We need a cover for the belt drive on the side of a robot's wrist, 60 a year. It keeps splashes of molten aluminium, dust and fingers off the belt, and takes a knock now and then.

It sits on a flat, machined cheek with the outline of a slot: two half circles of 82 mm radius, 195 mm apart. The cheek is hollowed inside a like outline of 68 mm radius.
- Ten M4 threads, 10 deep: six at 75 mm either side of the long axis, at both centres and midway between; four at 75 mm from the centres, 30° off the long axis, outward.
- Pulleys up to 52 mm across stand at both centres. With screws and shaft they reach 24 mm above the cheek.
- The belt between them reaches 17.5 mm.
- Screw heads lie up to 58 mm from one centre and 2 mm above the cheek. Two more, between the belt's runs, reach 5 mm above it.

The wrist swings close to moulds, so the cover should stay low and have no sharp edges.

A shallow closed shell with a stout rim suits a sand casting in A356 at this number. Pressing tools would see only 60 pieces a year, and a plastic cover would melt where a splash lands.

The rim follows the cheek's 82 mm outline, so no ledge collects metal. It is 8 mm high and about 15 mm wide, enough for the ten screws. From there the outside slopes in to a crown of 59 mm radius at 33 mm height. The crown is 4 mm thick, so its inside lies at 29 mm, 5 mm over the tallest part beneath. Crown and rim edges are rounded by 6 and 4 mm.

The walls lean inward all round, so the pattern draws with the hollow up. The rim is then faced flat, and the holes are drilled from outside.

Each screw sits in an 8 mm counterbore with its seat 6 mm above the cheek. An M4 x 14 thus has 8 mm of thread. The counterbores cut the slope, which alone would leave a sharp edge of about 42° on their outer side. The brief rules that out, so all ten mouths are chamfered by 0.5 mm, which leaves two blunt edges of about 111° there. There is no gasket: the cover sheds splash and dust, but isn't watertight.

The part in build123d (millimetres):

```python
"""Belt cover."""

import math
from collections import namedtuple
from build123d import *

FOREARM_L = 1100
LEAD = 0.6  # lead-in chamfer of bores, spigots and shaft ends
PITCH = {3: 0.5, 4: 0.7, 5: 0.8, 6: 1, 8: 1.25, 10: 1.5, 12: 1.75, 16: 2, 20: 2.5}
TAP_DRILL = {3: 2.5, 4: 3.3, 5: 4.2, 6: 5, 8: 6.8, 10: 8.5, 12: 10.2, 16: 14, 20: 17.5}
FINE_PITCH = {8: 1, 12: 1.5}  # of fine threads, of which this part has none
CLEAR = {3: 3.4, 4: 4.5, 5: 5.5, 6: 6.6, 8: 9, 10: 11, 12: 13.5, 16: 17.5, 20: 22}
SINK = {3: 6.5, 4: 8, 5: 10, 6: 11, 8: 15, 10: 18, 12: 20, 16: 26, 20: 33}
DRILL_POINT = 140
Seat = namedtuple("Seat", "at d depth core lift lead", defaults=(0, 0, 0, 0))  # a round face or bore; core: the hole that is there already
Pocket = namedtuple("Pocket", "at w h r depth lift rim", defaults=(0, 0, 0))  # a flat or recess with round corners; rim: only so wide a band holds metal
Bevel = namedtuple("Bevel", "at w h r")  # a chamfer like a lead-in, round the rim of a machined flange or pad
Holes = namedtuple("Holes", "at points d depth kind sink lift port", defaults=("drill", None, 0, 0))  # kind: drill, blind, tap, tap through or ream; port: a fine thread, drilled on through so much wall


def face(normal, x=0.0, y=0.0, z=0.0):
    way = {"+X": (1, 0, 0), "-X": (-1, 0, 0), "+Y": (0, 1, 0), "-Y": (0, -1, 0), "+Z": (0, 0, 1), "-Z": (0, 0, -1)}[normal]
    return Plane((x, y, z), (0, 1, 0) if "X" in normal else (1, 0, 0), way)


def polar(r, angle):
    return r * math.cos(math.radians(angle)), r * math.sin(math.radians(angle))


def row(pitch, count):
    return [(k - (count - 1) / 2) * pitch for k in range(count)]


def bolted(at, points, m, depth, sunk=None, lift=0):
    """Clearance holes for M screws, counterbored if sunk."""
    return Holes(at, points, CLEAR[m], depth, "drill", (SINK[m], sunk) if sunk else None, lift)


def thread_pitch(holes):
    return (FINE_PITCH if holes.port else PITCH).get(holes.d, 0)


def tap_drill(holes):
    return holes.d - FINE_PITCH[holes.d] if holes.port else TAP_DRILL[holes.d]


def drilled_depth(holes):
    """A blind thread is drilled three pitches deeper; a through hole's drill breaks clear."""
    return max(holes.depth + {"tap": 3 * thread_pitch(holes), "tap through": 0.5, "ream": 1}.get(holes.kind, 0), holes.port + 0.5)


def spun(profile):
    """A solid about Z from a closed (radius, z) profile."""
    return Solid.revolve(Face(Wire.make_polygon([(r, 0, z) for r, z in profile])), 360, Axis.Z)


def oblong(w, h, r):
    """A rectangle with round corners; a slot or a circle if they meet."""
    with BuildSketch() as sketch:
        if w == h == 2 * r:
            Circle(r)
        elif 2 * r >= min(w, h):
            SlotOverall(max(w, h), min(w, h), rotation=90 * (h > w))
        else:
            RectangleRounded(w, h, r)
    return sketch.face()


def cutters(cuts):
    """What the tools take away, as solids."""
    solids = []
    for cut in cuts:
        if isinstance(cut, Seat):
            r, c = cut.d / 2, cut.lead
            mouth = [(r, -c), (r + c, 0), (r + c, cut.lift + 0.01)] if c else [(r, cut.lift + 0.01)]
            solids.append(cut.at.location * spun([(0, -cut.depth), (r, -cut.depth), *mouth, (0, cut.lift + 0.01)]))
        elif isinstance(cut, Pocket):
            solids.append(cut.at.location * Pos(0, 0, -cut.depth) * Solid.extrude(oblong(cut.w, cut.h, cut.r), (0, 0, cut.depth + cut.lift + 0.01)))
        elif isinstance(cut, Bevel):
            rim = lambda grow, z: Pos(0, 0, z) * oblong(cut.w + 2 * grow, cut.h + 2 * grow, cut.r + grow)
            solids.append(cut.at.location * (Solid.extrude(rim(0.8, -LEAD - 1), (0, 0, LEAD + 1.5)) - Solid.extrude_taper(rim(2, -LEAD - 2), (0, 0, LEAD + 3), 45)))
        else:
            r, top, floor = cut.d / 2, cut.lift + 0.01, -drilled_depth(cut)
            core = tap_drill(cut) / 2 if cut.kind == "tap" else r
            wall = [(core, floor), (core, -cut.depth), (r, -cut.depth)] if cut.kind == "tap" else [(r, floor)]
            mouth = [(r, -cut.sink[1]), (cut.sink[0] / 2, -cut.sink[1]), (cut.sink[0] / 2, top)] if cut.sink else [(r, top)]
            hole = spun([(0, floor - core / math.tan(math.radians(DRILL_POINT / 2))), *wall, *mouth, (0, top)])
            solids += [cut.at.location * Pos(*p) * hole for p in cut.points]
    return solids


CROSS_X = 905
CHEEK_END_R = 82
RECESS_R = 68
FAR_COVER_H = 33
COVER_WALL = 4
COVER_RIM = 8
COVER_SCREW_R = 75
COVER_MOUTH = 0.5  # chamfer of the counterbores' mouths, which are sharp where they cut the slope
SPAN = FOREARM_L - CROSS_X
COVER_SCREWS = [(x, s * COVER_SCREW_R) for x in row(SPAN, 2) + [0] for s in (-1, 1)] + [(s * (SPAN / 2 + x), y) for s in (-1, 1) for x, y in (polar(COVER_SCREW_R, a) for a in (-30, 30))]
COVER_HOLES = bolted(face("+Z", z=COVER_RIM + 4), COVER_SCREWS, 4, COVER_RIM + 5, 6, 8)
COVER_CUTS = [Pocket(face("-Z"), SPAN + 2 * CHEEK_END_R + 8, 2 * CHEEK_END_R + 8, CHEEK_END_R + 4, 0, 2, 26), COVER_HOLES]


def stadium(at, r):
    return at.location * oblong(SPAN + 2 * r, 2 * r, r)


def cover_outside(height, flat_r):
    """A rim, a slope and a flat crown."""
    rim = CHEEK_END_R - 0.3
    with BuildPart() as cover:
        loft([stadium(Plane.XY.offset(z), r) for z, r in ((-2, CHEEK_END_R + 0.1), (COVER_RIM, rim), (height, flat_r))], ruled=True)
        fillet(cover.edges().group_by(Axis.Z)[-1], 6)
        fillet(cover.edges().filter_by(lambda e: abs(e.center().Z - COVER_RIM) < 0.01), 4)
    return cover.part


def cover_room(height, flat_r):
    inner = RECESS_R - 1
    with BuildPart() as room:
        loft([stadium(Plane.XY.offset(z), r) for z, r in ((-2, inner + 0.4), (COVER_RIM + 2, inner), (height - COVER_WALL, min(flat_r - 3, inner - 2)))], ruled=True)
        fillet(room.edges().group_by(Axis.Z)[-1], 3)
    return room.part


def cover_casting(*size):
    return cover_outside(*size) - cover_room(*size)


FAR_COVER = (FAR_COVER_H, 59)
size = FAR_COVER

with BuildPart() as cover:
    add(cover_casting(*size))
    add(cutters(COVER_CUTS), mode=Mode.SUBTRACT)
    mouths = [e for e in cover.edges() if e.geom_type != GeomType.LINE and e.center().Z > COVER_RIM
              and any(math.dist((e.center().X, e.center().Y), p) < SINK[4] / 2 + 0.1 for p in COVER_SCREWS)]
    chamfer(mouths, COVER_MOUTH)

result = cover.part
```
